Holds a processor under its water block, so that both are lowered into the socket as one. Datum: centre of the lid's top, z up.

- **Processor:** laminate 77.5 x 56.5, underside z -5, top z -3.5. Lid 72 x 49, with a step 75.5 x 53 at z -2.3. Notches 3 wide, 1.5 deep at x 24 in both long edges; pin 1 at +x, -y.
- **Block:** underside z 0. End ledges at x ±58, 1.5 wide, upper face z 4, under an overhang at z 10; free for gripping at y ±30 to ±34. It may sit either way round.
- **Socket:** base plate z -7. Body 75.5 x 53 up to z -5. Corner walls round the laminate, 81.5 x 60.5 outside, up to z -2.8, open within x ±26.75 and y ±16.25. Posts at (-58.7, ±21.5) up to z 0.7. Studs 7 across at (±51.25, ±29.25). Spring channels along y ±37.5 up to z -2.2, with loops at x ±10.5 up to z -0.3.
- A reversed processor, or a reversed carrier in the socket, must be refused.
- Released by hand; a flat screwdriver may break the paste.
- Up to 60 °C; 2,000 a year.

Springy catches on a thin frame call for a moulding; PC-ABS is tough enough to flex. Openings at the barbs let the tool work without slides.

- **Frame:** 2 mm thick, it fits between the block and the lid's step with 0.3 to spare. It squares the lid at the four corners with 0.2 play. Over the spring channels it thins to 1.3, and notches clear the loops.
- **Latches:** four, each on a strip freed by a slot, catch 0.6 under the laminate.
- **Hooks:** four, 1.5 thick, reach 0.7 over the ledges. I estimate 3.5 N to open one; force and strain are to be tested.
- **Processor keys:** two enter the notches. A reversed processor stands on them, short of three latches; its free end can catch the one at -x, but it then hangs about 3° askew.
- **Socket keys:** two at the +x end reach z -5.5. Reversed, they land on the posts and hold that end 6.2 high. The block's nuts there miss their studs, but those at the other end still reach theirs: a block that sits askew must be lifted off, not screwed down.
- **Paste:** a channel 5 wide and 1 deep takes the screwdriver above the lid's step.

An arrow and a corner post mark pin 1.

CAD program (CadQuery, mm):

```python
"""Carrier. Keyed to the package and to the socket. The block may sit on it either way round, to suit the hoses."""

import math

import cadquery as cq

LENGTH = 118.5
PLAY = 0.1
STUD_X = 51.25
LEDGE_X = 58
LEDGE_Z = 4
DRAFT = 1
CARRIER_W, CARRIER_T, RAIL_Y, TONGUE_W, CARRIER_PLAY = 76.5, 2, 34, 32, 0.2
HOOK_Y, HOOK_W, HOOK_T, HOOK_Z, LEG_Z, BARB, HOOK_PLAY = 31.9, 3.2, 1.5, 9.7, 0.5, 0.9, 0.3
GRIP_W, GRIP_H, GRIP_T, GRIP_WALL, SKIRT_W, NOTCH = 14, 3.5, 3.2, 1.2, 7, 8
RELIEF_Y, RELIEF_H = 35, 0.7  # the rails are thinner over the socket's spring channels
MARK, MARK_X, MARK_Y, MARK_Z = 2.5, 59.75, -36, 4  # post at the corner of pin 1
HUG_X, HUG_Y, LID_PLAY = 18, 9, 0.2  # from here out the frame squares the lid and is the seat for its step
TAB_W, TAB_T, TAB_BARB, TAB_NOSE, TAB_PLAY, SLOT_L, SLOT_W = 5, 1, 0.9, 1.4, 0.1, 14, 1.2  # latches
NOSE_X, NOSE_W, KEY_T, KEY_L = 61, 46.5, 2, 6  # wide tongue with two keys
PRY_Y, PRY_W, PRY_H = 12.5, 5, 1  # channel for a screwdriver
CPU_L = 77.5
CPU_W = 56.5
CPU_H = 5
LID_L = 72
LID_W = 49
CPU_KEY_X = 24
CPU_KEY_DEPTH = 1.5
POST_Y = 21.5
LOOP_X = 10.5
CHANNEL_X = 44
HOOK_X, BARB_Z = LEDGE_X + CARRIER_PLAY, LEDGE_Z + HOOK_PLAY
WINDOW_X, WINDOW_Y, CATCH_Z = CPU_L / 2 + LID_PLAY + PLAY, CPU_W / 2 + LID_PLAY + PLAY, -CPU_H - TAB_PLAY
TAB_Z = CATCH_Z - TAB_NOSE
SIDES = (-1, 1)
LAP = 2  # the quarters of the frame overlap by this much past the middle


def level(z):
    return cq.Workplane("XY", origin=(0, 0, z))


def mirrored(quarter):
    """A quarter, mirrored twice."""
    half = quarter.union(quarter.mirror("XZ"))
    return half.union(half.mirror("YZ"))


def rounded(points, chosen):
    """A face on the frame's underside, with the chosen corners rounded."""
    wire = cq.Wire.makePolygon([cq.Vector(x, y, -CARRIER_T) for x, y in points], close=True)
    face = cq.Face.makeFromWires(wire)
    return face.fillet2D(0.6, [v for v in face.Vertices() if chosen(v)])


def drafted(face, angle):
    """The face, extruded through the frame's thickness."""
    return cq.Workplane(obj=cq.Solid.extrudeLinear(face, cq.Vector(0, 0, CARRIER_T), angle))


def frame_quarter(end):
    """A quarter of the frame, from the points of its end."""
    lean = (HOOK_X - STUD_X - 5) / 2
    points = end + [
        (STUD_X - 5, NOSE_W / 2), (STUD_X - 5, RAIL_Y - 2), (STUD_X - 3, RAIL_Y), (STUD_X + 5, RAIL_Y),
        (STUD_X + 5 + 3 * lean, RAIL_Y + 3), (STUD_X + 5 + 3 * lean, CARRIER_W / 2),
        (LOOP_X + NOTCH / 2, CARRIER_W / 2), (LOOP_X + NOTCH / 2, (CARRIER_W - NOTCH + 1) / 2),
        (LOOP_X - NOTCH / 2, (CARRIER_W - NOTCH + 1) / 2), (LOOP_X - NOTCH / 2, CARRIER_W / 2),
        (-LAP, CARRIER_W / 2), (-LAP, WINDOW_Y), (HUG_X, WINDOW_Y), (HUG_X, LID_W / 2 + LID_PLAY),
        (LID_L / 2 + LID_PLAY, LID_W / 2 + LID_PLAY), (LID_L / 2 + LID_PLAY, HUG_Y),
        (WINDOW_X, HUG_Y), (WINDOW_X, -LAP),
    ]
    face = rounded(points, lambda v: v.X > 0 and v.Y > 0 and (v.X < LEDGE_X - PLAY or v.X > NOSE_X - PLAY))
    return drafted(face, DRAFT)


def carrier_frame():
    """The frame. Its window fits the lid at the four corners, and opens to the package's edge at the latches."""
    nose = frame_quarter([(NOSE_X, -LAP), (NOSE_X, NOSE_W / 2)])
    tongue = frame_quarter([(LEDGE_X, -LAP), (LEDGE_X, TONGUE_W / 2), (STUD_X + 1, TONGUE_W / 2)])
    half = nose.union(tongue.mirror("YZ"))
    frame = half.union(half.mirror("XZ"))

    # Feet of the corner hooks
    foot_l, foot_w = HOOK_X + HOOK_T - STUD_X, CARRIER_W / 2 - RAIL_Y - 2
    feet = (
        level(-CARRIER_T)
        .pushPoints([(sx * (STUD_X + foot_l / 2), sy * (CARRIER_W - foot_w) / 2) for sx in SIDES for sy in SIDES])
        .rect(foot_l, foot_w)
        .extrude(CARRIER_T, taper=DRAFT)
    )
    grip_l = LENGTH / 2 - STUD_X + 5
    grip = (
        level(-CARRIER_T)
        .center((grip_l - LENGTH) / 2, 0)
        .rect(grip_l, GRIP_W)
        .extrude(CARRIER_T, taper=DRAFT)
    )
    frame = frame.union(feet).union(grip)

    # arrow toward pin 1
    arrow = rounded([(3, 0), (-1.5, 1.5 * math.sqrt(3)), (-1.5, -1.5 * math.sqrt(3))], lambda v: True)
    arrow = arrow.moved(cq.Location(cq.Vector(STUD_X + 2, -TONGUE_W / 2, 0), cq.Vector(0, 0, 1), -45))
    frame = frame.cut(drafted(arrow, -DRAFT))

    # Slots that let the latches spring
    side_slots = (
        level(-CARRIER_T)
        .pushPoints([(0, s * (WINDOW_Y + TAB_T + SLOT_W / 2)) for s in SIDES])
        .slot2D(SLOT_L, SLOT_W)
        .extrude(CARRIER_T, taper=-DRAFT)
    )
    end_slots = (
        level(-CARRIER_T)
        .pushPoints([(s * (WINDOW_X + TAB_T + SLOT_W / 2), 0) for s in SIDES])
        .slot2D(SLOT_L, SLOT_W, 90)
        .extrude(CARRIER_T, taper=-DRAFT)
    )
    return frame.cut(side_slots).cut(end_slots)


def carrier_reliefs():
    """Hollows in the frame's underside."""
    # room over the spring channels
    channels = (
        level(-CARRIER_T)
        .pushPoints([(0, s * CARRIER_W / 2) for s in SIDES])
        .rect(2 * CHANNEL_X + 2, CARRIER_W - 2 * RELIEF_Y)
        .extrude(RELIEF_H, taper=3 * DRAFT)
    )
    pry_l = LEDGE_X - LID_L / 2 + 2
    pry = (
        level(-CARRIER_T)
        .center(1 - LID_L / 2 - pry_l / 2, PRY_Y)
        .rect(pry_l, PRY_W)
        .extrude(PRY_H, taper=3 * DRAFT)
    )
    return channels.union(pry)


def carrier_catches():
    """A quarter of the hooks and latches, mirrored twice."""
    near, far, lean = HOOK_Y - HOOK_W / 2, HOOK_Y + HOOK_W / 2, 0.1
    # Corner hook: a slanted leg, a pointed blade, and a barb over the ledge
    hook = (
        cq.Workplane("YZ", origin=(HOOK_X - BARB, 0, 0))
        .polyline([(RAIL_Y + 2, -CARRIER_T), (CARRIER_W / 2, -CARRIER_T), (CARRIER_W / 2, 0), (far, 2.5),
                   (far - lean, HOOK_Z - 2.5), (HOOK_Y + 0.4, HOOK_Z), (HOOK_Y - 0.4, HOOK_Z),
                   (near + lean, HOOK_Z - 2.5), (near, LEG_Z)])
        .close()
        .extrude(BARB + HOOK_T)
    )
    side = (
        cq.Workplane("XZ")
        .polyline([(HOOK_X, -CARRIER_T), (HOOK_X + HOOK_T, -CARRIER_T), (HOOK_X + HOOK_T - lean, HOOK_Z),
                   (HOOK_X + 0.3, HOOK_Z), (HOOK_X - BARB, LEDGE_Z + 2), (HOOK_X - BARB, BARB_Z),
                   (HOOK_X - lean / 2, BARB_Z)])
        .close()
        .extrude(-CARRIER_W)
    )
    catches = hook.intersect(side)
    # Latches that catch under the processor
    for plane, edge, way in (("XZ", WINDOW_X, -1), ("YZ", WINDOW_Y, 1)):
        latch = (
            cq.Workplane(plane)
            .polyline([(edge + TAB_T, -CARRIER_T), (edge, -CARRIER_T), (edge - lean / 2, CATCH_Z),
                       (edge - TAB_BARB, CATCH_Z), (edge - TAB_BARB, CATCH_Z - 0.2), (edge + lean, TAB_Z),
                       (edge + TAB_T - lean, TAB_Z)])
            .close()
            .extrude(way * TAB_W / 2)
        )
        catches = catches.union(latch)
    return mirrored(catches)


carrier = carrier_frame().union(carrier_catches()).cut(carrier_reliefs())

# Keys in the package's notches: turned round, it stands on them askew and reaches one latch at most
cpu_keys = (
    level(-CARRIER_T)
    .pushPoints([(CPU_KEY_X, sy * (CPU_W / 2 - CPU_KEY_DEPTH + 2 * LID_PLAY + KEY_T / 2)) for sy in SIDES])
    .rect(KEY_T, KEY_T)
    .extrude(TAB_Z + CARRIER_T, taper=DRAFT)
)
# Keys that land on the socket's posts if the carrier is turned round, and hold that end up
post_keys = (
    level(-CARRIER_T)
    .pushPoints([(NOSE_X - 0.5 - KEY_L / 2, sy * POST_Y) for sy in SIDES])
    .rect(KEY_L, KEY_T)
    .extrude(-GRIP_H, taper=DRAFT)
)
# Finger tab, and the skirt beside it
finger_tab = (
    level(-CARRIER_T)
    .center((GRIP_T - LENGTH) / 2, 0)
    .rect(GRIP_T, GRIP_W)
    .extrude(-GRIP_H, taper=DRAFT)
)
skirt = (
    level(-CARRIER_T)
    .center(CARRIER_T - LEDGE_X, (SKIRT_W - TONGUE_W) / 2)
    .rect(CARRIER_T, SKIRT_W)
    .extrude(-GRIP_H, taper=DRAFT)
)
carrier = carrier.union(cpu_keys).union(post_keys).union(finger_tab).union(skirt)

# hollow in the finger tab
hollow = (
    level(0)
    .center(-LENGTH / 2, 0)
    .rect(GRIP_T, GRIP_W - 2 * GRIP_WALL)
    .extrude(GRIP_WALL - GRIP_H - CARRIER_T, taper=DRAFT)
)
# post at the corner of pin 1
mark = (
    level(-CARRIER_T)
    .center(MARK_X, MARK_Y)
    .rect(MARK, MARK)
    .extrude(CARRIER_T + MARK_Z, taper=DRAFT)
)

result = carrier.cut(hollow).union(mark)
```
